This is the upright hinge-side member of a cabinet door that is 745 mm tall and weighs about 15 kg. Taking its outer edge, front face and bottom edge as datums: the door's middle panel joins it 132 mm in from the outer edge; its back edges lie 39 mm behind the face; two hinge ribs, 12 mm thick, are welded inside it at 32.5 and 585 mm up; and a loose hinge rod, Ø8 × 620 mm, is lowered in from above once the door hangs in place, and before the next door is hung 103 mm above it, with its axis 12 mm in and 12 mm back, and must then stay in without a fastener. The rod also passes two fixed knuckles, 30 mm tall, which reach into the stile from the cabinet's post behind it, with their undersides 45 and 555 mm up. The door opens by hand, indoors, and 600 stiles a year are needed.

The stile has to hide the hinge, hold the ribs and stiffen the door's edge, and a folded box open at the back does all three. It is a pan of 2 mm DC01 steel, 132 × 745 mm, with four flanges 39 mm deep, laser cut and folded.

The rod sets the one special feature. The top flange has a Ø8.5 mm hole on the hinge axis, 0.5 mm larger than the rod, and the bottom flange has none. The rod drops through the top, passes the ribs and the post's knuckles, which come in through the open back, and stands on the bottom flange. Its upper end is then about 122 mm below the hole, so gravity keeps it in and nothing shows on the door's face.

The long flanges give the ribs and the middle panel something to weld to on both sides. Coating follows the welding.

CAD program (build123d, mm):

```python
"""Middle hinge stile.

The origin is the middle of its front face, and y points back: the outer edge is at x = -66, the bottom edge at z = -372.5.
The constants are places in the cabinet, from its middle, the front of its posts and the floor.
"""

from math import radians, sin, tan
from build123d import *

T = 2  # sheet of walls and doors
HALF = 397  # half the width over the side sheets
DOORS = {"Lower": (5, 663), "Middle": (717, 1462), "Upper": (1565, 2200)}  # bottom and top
FIELD_X = 265  # half the width of the sunk middle field
STILE_Y = -42
DOOR_BACK = -3
HINGE_X = -385
HINGE_Y = -30
HINGE_D = 8
PX = (1, 0, 0)
PY = (0, 1, 0)
PZ = (0, 0, 1)
NZ = (0, 0, -1)
SIDES = (-1, 1)
CUT = Mode.SUBTRACT
UP = (Align.CENTER, Align.CENTER, Align.MIN)


def aim(at, way=PZ, x=None):
    """The place at a point whose z axis points the given way."""
    return Plane(at, x_dir=x or (PY if way[0] else PX), z_dir=way).location


def outline(*corners):
    """A face from corners (u, v) or (u, v, radius)."""
    edges, ends = [], []
    for before, corner, after in zip(corners[-1:] + corners[:-1], corners, corners[1:] + corners[:1]):
        point = Vector(*corner[:2])
        if len(corner) == 2:
            ends.append((point, None, point))
            continue
        a, b = ((Vector(*other[:2]) - point).normalized() for other in (before, after))
        half = radians(a.get_angle(b)) / 2
        crown = point + (a + b).normalized() * (corner[2] / sin(half) - corner[2])
        ends.append((point + a * (corner[2] / tan(half)), crown, point + b * (corner[2] / tan(half))))
    for (start, crown, end), following in zip(ends, ends[1:] + ends[:1]):
        if crown is not None:
            edges.append(Edge.make_three_point_arc(start, crown, end))
        if (following[0] - end).length > 1e-6:
            edges.append(Edge.make_line(end, following[0]))
    return Face(Wire(edges))


def folded(t, *line, radius=None):
    """The section of a sheet or bar that is bent along a middle line; the inside radius is one thickness unless given."""
    radius = radius or t
    points = [Vector(*p) for p in line]
    normals = [Vector(0, 0, 1).cross((b - a).normalized()) for a, b in zip(points, points[1:])]
    skins = {1: [], -1: []}
    for point, a, b in zip(points, normals[:1] + normals, normals + normals[-1:]):
        for side, skin in skins.items():
            corner, turn = point + (a + b) * (side * t / 2 / (1 + a.dot(b))), a.cross(b).Z * side
            skin.append((corner.X, corner.Y) if abs(turn) < 1e-9 else (corner.X, corner.Y, radius if turn > 0 else radius + t))
    return outline(*skins[1], *skins[-1][::-1])


def prism(axis, start, end, *faces, mode=Mode.ADD):
    """Extrudes sketches along an axis. They are drawn in (y, z) for X, (x, z) for Y and (x, y) for Z."""
    plane, way = {"X": (Plane.YZ, PX), "Y": (Plane.XZ, PY), "Z": (Plane.XY, PZ)}[axis]
    place = Location(Vector(way) * min(start, end)) * plane.location
    extrude([face.moved(place) for face in faces], abs(end - start), dir=way, mode=mode)


def block(x0, x1, y0, y1, z0, z1, mode=Mode.ADD):
    with Locations(((x0 + x1) / 2, (y0 + y1) / 2, (z0 + z1) / 2)):
        Box(abs(x1 - x0), abs(y1 - y0), abs(z1 - z0), mode=mode)


def boss(d, length, way, *points, mode=Mode.ADD):
    with Locations(*[aim(point, way) for point in points]):
        Cylinder(d / 2, length, align=UP, mode=mode)


def bore(d, depth, way, *points):
    boss(d, depth, way, *points, mode=CUT)


def pan(w, h, deep, t=T):
    """A sheet whose face lies on y = 0, with four flanges toward +y that close at the corners."""
    x, z, bend = (w - t) / 2, (h - t) / 2, 2 * t
    prism("Z", bend - h / 2, h / 2 - bend, folded(t, (-x, deep), (-x, t / 2), (x, t / 2), (x, deep)))
    prism("X", bend - w / 2, w / 2 - bend, folded(t, (deep, -z), (t / 2, -z), (t / 2, z), (deep, z)))
    for s in SIDES:
        block(s * w / 2, s * (w / 2 - t), bend + 1, deep, t + 0.3 - h / 2, h / 2 - t - 0.3)


def door_height(door):
    return DOORS[door][1] - DOORS[door][0]


def stile_pan(door):
    pan(HALF - FIELD_X, door_height(door), DOOR_BACK - STILE_Y)


door = "Middle"

with BuildPart() as stile:
    stile_pan(door)
    bore(HINGE_D + 0.5, T, NZ, (HINGE_X + (HALF + FIELD_X) / 2, HINGE_Y - STILE_Y, door_height(door) / 2))  # the rod drops in here

result = stile.part
```
